The thumb moves this slider 3.8 mm back and forth, with 10 N at most and often in wet gloves, to work the lock of pruning shears; it must snap on to its rail from above and never rest between the two ends. Taking x from its middle when locked (plus is backward, to unlock), y as height above the pivot and z from the middle plane, the rail has a seat at y = 12.6, a neck 8.6 mm wide and a 10 mm wide head from y = 13.8 to 14.7, and ends at x = 9.9 in a 10 mm wide block that rises to y = 15.1. A steel bar at z = -2.9 to -0.4 has a notch from x = -5.8 to -1.8, floor at y = 10.6 and corners of 1 mm radius, for the slider to drive, and in slots on both sides, at y = -0.8 to 0.5, a V stands with its crest at x = 0.9, z = ±4.74 and falls to ±5.84 at 1.9 mm either side. These slots, from x = -2.6 to 4.3 and z = ±3 to ±6.1, run up through the rail and cut its edges away there. Another slot, from x = -5.7 to 1.9 and z = -3.3 to 0.3, opens the way down to the bar's notch, and its ends stop the slider. The rail lies in a recess whose floor runs from x = -7.8 to 11.6 and whose ends lean outward; yearly need, 400,000.

Sliding without grease and springing at every use both suit acetal, injection moulded in one piece.

- **Saddle:** 19.5 mm long and 14.4 mm wide, with four cross ribs for a gloved thumb. Its roof is thin enough to let the lips spread.
- **Lips:** they reach 0.5 mm under the rail's head on each side. A side core from each end forms the room above them, and the rear lips stop short of the block at full travel.
- **Post:** 3.8 × 2.5 mm, with 0.1 mm of play each side in the bar's notch. Its end has 0.8 mm radii to clear the notch's corners.
- **Detent:** two leaves, 13.3 mm long, taper from 3 × 1.9 mm to 1.6 × 1.1 mm. Each bends about 1.1 mm over the V, a strain near 1.5 %, and a ridge on its outer face rides the slope. Because the V fills the travel, the leaves always push the slider to an end.

The part in CadQuery (millimetres):

```python
"""Lock slider."""

from math import radians, tan
import cadquery as cq

DRAFT, CORE_DRAFT = 1.5, 0.6
TRAVEL = 3.8
SEAT_Y = 12.6
GROOVE_Y = 13.8
BLOCK_Y = 15.1
BLOCK_X = 36.9
SLIDER_X, SLIDER_L, SLIDER_SOLE, SLIDER_BAND, SLIDER_WAIST, SLIDER_TOP = 27, 19.5, 15.4, 14, 16.5, 17.9
RIBS, RIB_PITCH, RIB_D = 4, 3.5, 1.2
RAIL_W, LIP, SLIDER_W, SLIDER_LEAN, PLAY = 10, 0.5, 14.4, 20, 0.2
BAR_T = 2.5
NOTCH_R = 1
POST_FROM, POST_TO, POST_END = -5.7, -1.9, 10.8
LEAF_X, LEAF_Z, LEAF_END, LEAF_ROOT, LEAF_TIP = -1, 5.9, -0.5, (3, 1.9, 0.1), (1.6, 1.1, 0.55)  # (width, thickness, ridge)
SOLE_Y, LIP_Z, LIP_END = SEAT_Y + PLAY, RAIL_W / 2 - LIP, BLOCK_X - SLIDER_X - TRAVEL - PLAY
HOOK_STOCK = 0.2
BAR_Z = -HOOK_STOCK - PLAY - BAR_T


def saddle_room():
    """The room between the slider's bevelled lips, up to its roof, which is thin enough to let them spread."""
    half = [(SEAT_Y - 0.3, LIP_Z + 0.5), (SOLE_Y + 0.5, LIP_Z), (SLIDER_WAIST, LIP_Z - 0.1)]
    return (
        cq.Workplane("YZ")
        .polyline(half + [(y, -z) for y, z in half[::-1]])
        .close()
        .extrude(SLIDER_L / 2 + 2, both=True)
    )


def drafted_rooms(x, y, height, length):
    """A pair of rooms along the rail's edges, from x and up from y, which widen along their length."""
    growth = 2 * abs(length) * tan(radians(CORE_DRAFT))
    rooms = cq.Workplane("YZ")
    for z in (-1, 1):
        rooms = rooms.union(
            cq.Workplane("YZ", origin=(x, y + height / 2, z * (RAIL_W / 2 + PLAY - 0.8)))
            .rect(height, 1.6)
            .workplane(offset=length)
            .rect(height + growth, 1.6 + growth)
            .loft(ruled=True)
        )
    return rooms


def rail_rooms(end):
    """The two rooms for the rail's head above the slider's lips, from its leaves to one end."""
    start = LEAF_X + end * LEAF_ROOT[0] / 2
    rooms = drafted_rooms(start, GROOVE_Y - PLAY / 2, BLOCK_Y - GROOVE_Y + PLAY, end * 40)
    if end > 0:  # behind the lips they pass the block at the grooves' end
        rooms = rooms.union(drafted_rooms(LIP_END, SEAT_Y - 0.2, 2, 30))
    return rooms


lean = tan(radians(SLIDER_LEAN))


def band(spread=0):
    """The slider's outline at its band, spread outwards."""
    length = SLIDER_L + 2 * (SLIDER_WAIST - SLIDER_BAND) * lean
    return cq.Sketch().rect(SLIDER_W + 2 * spread, length + 2 * spread).vertices().fillet(3.5 + spread)


side = SLIDER_W / 2 - (SLIDER_TOP - SLIDER_BAND) * lean + 0.35
arch = cq.Wire.makePolygon(
    [
        cq.Vector(0, SLIDER_BAND, -side),
        cq.Vector(0, SLIDER_TOP - 0.1, 0.1 - side),
        cq.Vector(0, SLIDER_TOP - 0.1, side - 0.1),
        cq.Vector(0, SLIDER_BAND, side),
    ]
).fillet(1.5)
rib = (
    cq.Workplane(cq.Plane(origin=(0, SLIDER_BAND, -side), xDir=(1, 0, 0), normal=(0, SLIDER_TOP - 0.1 - SLIDER_BAND, 0.1)))
    .circle(RIB_D / 2)
    .sweep(arch)
)

# detent leaf
sections = []
for y, z, (width, thickness, ridge) in [(SLIDER_WAIST, LEAF_Z, LEAF_ROOT), (SOLE_Y, LEAF_Z + 0.12, LEAF_ROOT), (LEAF_END, LEAF_Z, LEAF_TIP)]:
    corners = [(0, 0), (-width / 2, -ridge), (-width / 2, -thickness), (width / 2, -thickness), (width / 2, -ridge)]
    sections.append(cq.Wire.makePolygon([cq.Vector(LEAF_X + dx, y, z + dz) for dx, dz in corners], close=True))
leaf = cq.Workplane(obj=cq.Solid.makeLoft(sections, True))

slider = (
    cq.Workplane("ZX", origin=(0, SLIDER_BAND, 0))
    .placeSketch(band())
    .extrude(SLIDER_TOP - SLIDER_BAND, taper=SLIDER_LEAN)
    .faces(">Y")
    .edges()
    .fillet(1.1)
)
skirt = (
    cq.Workplane("ZX", origin=(0, SLIDER_BAND, 0))
    .placeSketch(
        band(),
        band((SLIDER_BAND - SOLE_Y) * tan(radians(DRAFT))).moved(cq.Location(cq.Vector(0, 0, SOLE_Y - SLIDER_BAND))),
    )
    .loft(ruled=True)
)
slider = slider.union(skirt)
ribs = cq.Workplane("XY").rarray(RIB_PITCH, 1, RIBS, 1).eachpoint(lambda loc: rib.val().moved(loc))
slider = slider.union(ribs)

# the ends lean out from the sole to the waist
run, rise = (SLIDER_L - SLIDER_SOLE) / 2, SLIDER_WAIST - SOLE_Y
low, high = SLIDER_SOLE / 2 - run, SLIDER_L / 2 + run
ends = (
    cq.Workplane("XY")
    .polyline([(-low, SOLE_Y - rise), (low, SOLE_Y - rise), (high, SLIDER_WAIST + rise), (-high, SLIDER_WAIST + rise)])
    .close()
    .extrude(SLIDER_W, both=True)
)
slider = slider.intersect(ends)

for room in (saddle_room(), rail_rooms(-1), rail_rooms(1)):
    slider = slider.cut(room)

post = (
    cq.Workplane("XZ", origin=(0, SLIDER_WAIST, 0))
    .center(POST_FROM, BAR_Z)
    .rect(POST_TO - POST_FROM, BAR_T, centered=False)
    .extrude(SLIDER_WAIST - POST_END, taper=CORE_DRAFT)
    .faces("<Y")
    .edges("|Z")
    .fillet(NOTCH_R - PLAY)
)
slider = slider.union(post).union(leaf).union(leaf.mirror("XY"))

result = slider
```
